- Removable outdoor cover that holds one plug-in meter in its socket and keeps rain out.
- Datum: x from the bay's centreline, y up from the cabinet's underside, z forward from the covers' common front plane.
- Meter: base 176.5 mm across, centred at (0, 547), its back at z = -2.5; the body in front is narrower. With the meter in, the cover can drop only 6 mm.
- Roof lip: lower edge y = 760, inner face z = 2.
- Cover below: top edge y = 340, front at z = 0. A fixed rail of the cabinet stands before that edge, from x = -112 to 112 and down to y = 335, its front at z = 2.7.
- Left neighbour's edge x = -130, but -128 at its skirt, which is at the same height as this cover's. Case side at right: outer face x = 119, front edge z = -1.8.
- Hasp to hang on: 40 wide, top at y = 364.5, with an ear at x = -20 to -18 reaching down to y = 344.5.
- Latch rivet, 4 mm, at (28, 368). Barrel-lock knockout, 14.3 mm, at (68, 380).
- 2,000 a year.

Trapping the meter needs a raised rim, so this is a pressing in 1.5 mm galvanised steel, powder coated. At 2,000 a year the blank and its knockout come off a turret instead of a blanking die; the press then forms and pierces it.

The rim rises 11 mm and tapers from 186 to 181 mm, so it leaves the tool easily. Its 166 mm opening laps the meter's base by 5 mm all round.

The face is 248 mm wide, with 12 mm side flanges, of which the right one passes outside the case's side. The top edge is at y = 765, so it tucks 5 mm up behind the roof lip, just within the 6 mm drop.

At the foot a skirt steps 5 mm forward and 2 mm out at each side. Its inside, at z = 3.5, clears the fixed rail by 0.8 mm. It ends at y = 335 and sheds water over the cover below.

The hanging slot is 41.6 mm wide, with a short leg at the left for the hasp's ear.

The part in CadQuery (millimetres):

```python
"""Bypass meter cover."""

import cadquery as cq

HEIGHT, DEPTH = 775, 152
SHEET = 1.5
BEND = 2
PLAY = 0.3
ROOF_LIP = 15
BYPASS_W = 248
BYPASS_Y = 547
SHELF_Y = 362.5
COVER_FLANGE, PRESS_R, TUCK = 12, 3, 5  # swung out over a meter, a cover can drop 6: it is tucked in by less
COVER_TOP_Y = HEIGHT - ROOF_LIP + TUCK
RIM_FOOT, RIM_TOP, RIM_HOLE, RIM_RISE = 186, 181, 166, 11
SKIRT_Y, STEP_Y, STEP_L, STEP_OUT, STEP_SIDE = 335, 345, 8, 5, 2
HASP_W = 40
HASP_T = 2
HASP_Y = SHELF_Y + HASP_T
UPPER_PIVOT = (28, 368)
EYE_Y = 352
EYE_W = 15
RIVET_HOLE = 4.2
LOCK = (68, 380)
LOCK_KNOCKOUT = 14.3


def cover_section(width, y, stepped, inset):
    """The cover's section across y, rounded along the face's two sides."""
    half = width / 2 + stepped * STEP_SIDE - inset
    top = stepped * STEP_OUT - inset
    r = PRESS_R + SHEET - inset
    return (
        cq.Workplane("XZ", origin=(0, y, 0))
        .moveTo(-half, -COVER_FLANGE)
        .lineTo(-half, top - r)
        .tangentArcPoint((r, r))
        .lineTo(half - r, top)
        .tangentArcPoint((r, -r))
        .lineTo(half, -COVER_FLANGE)
        .close()
        .val()
    )


def cover_form(width, meter_y, inset):
    """A meter cover's outside, or with an inset its inside: face, stepped skirt and rim."""
    shift = inset / 4
    sections = [
        cover_section(width, y, stepped, inset)
        for y, stepped in ((SKIRT_Y, 1), (STEP_Y - shift, 1), (STEP_Y + STEP_L - shift, 0), (COVER_TOP_Y, 0))
    ]
    form = cq.Workplane(obj=cq.Solid.makeLoft(sections, True))

    foot, top = RIM_FOOT / 2 - 0.8 * inset, RIM_TOP / 2 - 0.8 * inset
    low, high = -inset, RIM_RISE - inset
    profile = (
        cq.Sketch()
        .polygon([(0, low - 2), (foot + 4, low - 2), (foot + 4, low), (foot, low), (top, high), (0, high), (0, low - 2)])
        .vertices(cq.selectors.NearestToPointSelector((foot, low, 0)))
        .fillet(PRESS_R + inset)
        .reset()
        .vertices(cq.selectors.NearestToPointSelector((top, high, 0)))
        .fillet(PRESS_R + SHEET - inset)
        .reset()
    )
    rim = cq.Workplane("XZ", origin=(0, meter_y, 0)).placeSketch(profile).revolve(360, (0, 0, 0), (0, 1, 0))

    # a knockout: sheared in the blank but for its tie, and pressed back nearly flush
    knockout = cq.Workplane("XY", origin=(*LOCK, -inset - PLAY)).circle(LOCK_KNOCKOUT / 2).extrude(DEPTH)
    return form.union(rim).cut(knockout)


def cover_slot():
    """The meter cover hangs on its hasp by this; the short leg passes the hasp's ear."""
    side, low, ear = HASP_W / 2 + PLAY, SHELF_Y - BEND, EYE_Y - EYE_W / 2 - 1.5
    return [(side, low), (side, HASP_Y), (-side - 1, HASP_Y), (-side - 1, ear), (HASP_T + 1 - side, ear), (HASP_T + 1 - side, low)]


width = BYPASS_W
meter_y = BYPASS_Y

rim_hole = cq.Workplane("XY").center(0, meter_y).circle(RIM_HOLE / 2).extrude(DEPTH, both=True)
rivet_hole = cq.Workplane("XY").center(*UPPER_PIVOT).circle(RIVET_HOLE / 2).extrude(DEPTH, both=True)
slot = (
    cq.Workplane("XY", origin=(0, 0, -DEPTH))
    .polyline(cover_slot())
    .close()
    .extrude(2 * DEPTH)
    .edges("|Z")
    .fillet(PLAY)
)

result = (
    cover_form(width, meter_y, 0)
    .cut(cover_form(width, meter_y, SHEET))
    .cut(rim_hole)
    .cut(rivet_hole)
    .cut(slot)
)
```
